Eight cables have to be held side by side against a flat metal bed, so that neither pull nor twist gets past. They belong to a robot that turns half a turn each way, with 1.2 m of cable free beyond this point.

Positions along the bed, from its middle:
- 10 mm cables at −56, −40, −24, −8 and +24
- 6 mm cables at +8, +40 and +56

The bed is 160 mm long and 20 wide. It has two M5 threads, 10 mm deep, at −72 and +72, 8 mm from its free edge. Opposite the bed, the wall of the box is 49 mm away. The jackets are rubber and must not be cut or crushed, and every cable needs its grip although the sizes differ. It's a dry room. Build rate: 100 robots a year, one piece in each.

A flat bar would squeeze the 10 mm cables and leave the 6 mm ones loose. This clamp is therefore a comb, with a round-bottomed groove for each cable.

Each groove is 0.6 mm shallower than its cable, 9.4 or 5.4 mm deep, so every jacket is pressed by the same 0.6 mm when the clamp meets the bed. The grooves are 0.4 mm wider than the cables, which lets them drop in. At least 5.6 mm of material stands between neighbours.

The block is 158 mm long, 16 wide and 22 high, so 12.6 mm remains behind the deepest grooves to carry the grip between two screws that are 144 mm apart. The screw heads are sunk by 10 mm, which lets M5 × 20 screws reach 8 mm into the bed.

Acetal is smooth and kinder to rubber than metal. The piece is milled from a block, as 100 a year wouldn't repay a mould, and tumbled to take off sharp edges.

CAD program (build123d, mm):

```python
"""Harness clamp."""

import math
from build123d import *

LEAD = 0.5  # lead-in chamfer
CLEAR = {3: 3.4, 4: 4.5, 5: 5.5, 6: 6.6, 8: 9, 10: 11, 12: 13.5}
SINK = {3: 6.5, 4: 8, 5: 10, 6: 11, 8: 15, 10: 18, 12: 20}
ARM_RUNS = [(10, -56, -10.5, -9), (10, -40, 0, -9), (10, -24, 10.5, -9)]  # diameter, place along the bed (x here); the last two numbers are not used for this piece
MOTOR_RUNS, EARTH_RUN = {1: [(10, -8, -14, 8), (6, 8, -5.5, 8)], 2: [(10, 24, 3, 8), (6, 40, 11.5, 8)]}, (6, 56, 18, 8)
TURRET_RUNS = [*MOTOR_RUNS[1], *MOTOR_RUNS[2], EARTH_RUN]
GRIP, CLAMP_WIDTH, CLAMP_HEIGHT, CLAMP_SEAT = 0.6, 16, 22, 12  # how far a clamp presses its cables; its sizes
HARNESS_CLAMP_SCREWS = [(-72, 0), (72, 0)]
CUT = Mode.SUBTRACT
WAY = {"X": Vector(1, 0, 0), "Y": Vector(0, 1, 0), "Z": Vector(0, 0, 1)}
CENTRE = [(0, 0)]


def across(axis, level):
    """The sketch plane across an axis. Its coordinates are (y, z), (x, z) or (x, y)."""
    return {"X": Plane.YZ.offset(level), "Y": Plane.XZ.offset(-level), "Z": Plane.XY.offset(level)}[axis]


def seats(axis, level, spots=CENTRE, way=1):
    """Places on that plane, with z along the axis or against it."""
    plane = across(axis, level)
    return [Plane(plane.from_local_coords(spot), plane.x_dir, WAY[axis] * way).location for spot in spots]


def outline(points, inset=0):
    """A polygon, drawn in by inset; a third number rounds that corner."""
    flat = [Vector(p[:2]) for p in points]
    hand = math.copysign(1, sum(a.cross(b).Z for a, b in zip(flat, flat[1:] + flat[:1])))
    inward = [Vector(0, 0, hand).cross(b - a).normalized() for a, b in zip(flat, flat[1:] + flat[:1])]
    flat = [p + (inward[k - 1] + inward[k]) * (inset / (1 + inward[k - 1].dot(inward[k]))) for k, p in enumerate(flat)]
    with BuildSketch() as sketch:
        Polygon(*flat[:: int(hand)], align=None)
        for corner, point in zip(flat, points):
            if len(point) > 2:
                fillet(sketch.vertices().sort_by_distance(corner)[0], point[2])
    return sketch.sketch


def slot(length, width, spots=CENTRE, turn=0):
    with BuildSketch() as sketch:
        with Locations(*spots):
            SlotOverall(length, width, rotation=turn)
    return sketch.sketch


def prism(axis, sketch, start, end, mode=Mode.ADD):
    extrude(across(axis, start) * sketch, amount=end - start, dir=WAY[axis], mode=mode)


def spun(axis, profile, spots=CENTRE, mode=Mode.ADD, closed=False):
    """Revolves (diameter, level) points about the axis at each spot."""
    points = profile if closed else [(0, profile[0][1]), *(p for p in profile if p[0]), (0, profile[-1][1])]
    with BuildPart() as tool:
        revolve(Plane.XZ * outline([(p[0] / 2, *p[1:]) for p in points]), Axis.Z)
    with Locations(*seats(axis, 0, spots)):
        add(tool.part, mode=mode)


def stairs(start, steps):
    levels = [start, *(end for _, end in steps)]
    return [(d, level) for k, (d, _) in enumerate(steps) for level in levels[k : k + 2]]


def bore(axis, start, steps, spots=CENTRE, lead=LEAD):
    """A stepped bore with a lead-in at its mouth."""
    d, way = steps[0][0], math.copysign(1, steps[0][1] - start)
    mouth = [(d + 2 * lead, start), (d, start + way * lead)] if lead else [(d, start)]
    spun(axis, mouth + stairs(start, steps)[1:], spots, CUT)


def sunk(axis, size, start, seat, end, spots):
    """Counterbored holes for cap screws."""
    bore(axis, start, [(SINK[size], seat), (CLEAR[size], end)], spots, 0)


lanes = [(d, lane) for d, lane, *_ in ARM_RUNS + TURRET_RUNS]
screws = HARNESS_CLAMP_SCREWS

with BuildPart() as piece:
    half = screws[-1][0] + 7
    prism("Y", outline([(-half, 0), (half, 0), (half, CLAMP_HEIGHT, 4), (-half, CLAMP_HEIGHT, 4)]), -CLAMP_WIDTH / 2, CLAMP_WIDTH / 2)
    for d, x in lanes:
        prism("Y", slot(2 * (d - GRIP), d + 0.4, [(x, 0)], 90), -CLAMP_WIDTH / 2, CLAMP_WIDTH / 2, CUT)
    sunk("Z", 5, CLAMP_HEIGHT, CLAMP_SEAT, 0, screws)

result = piece.part
```
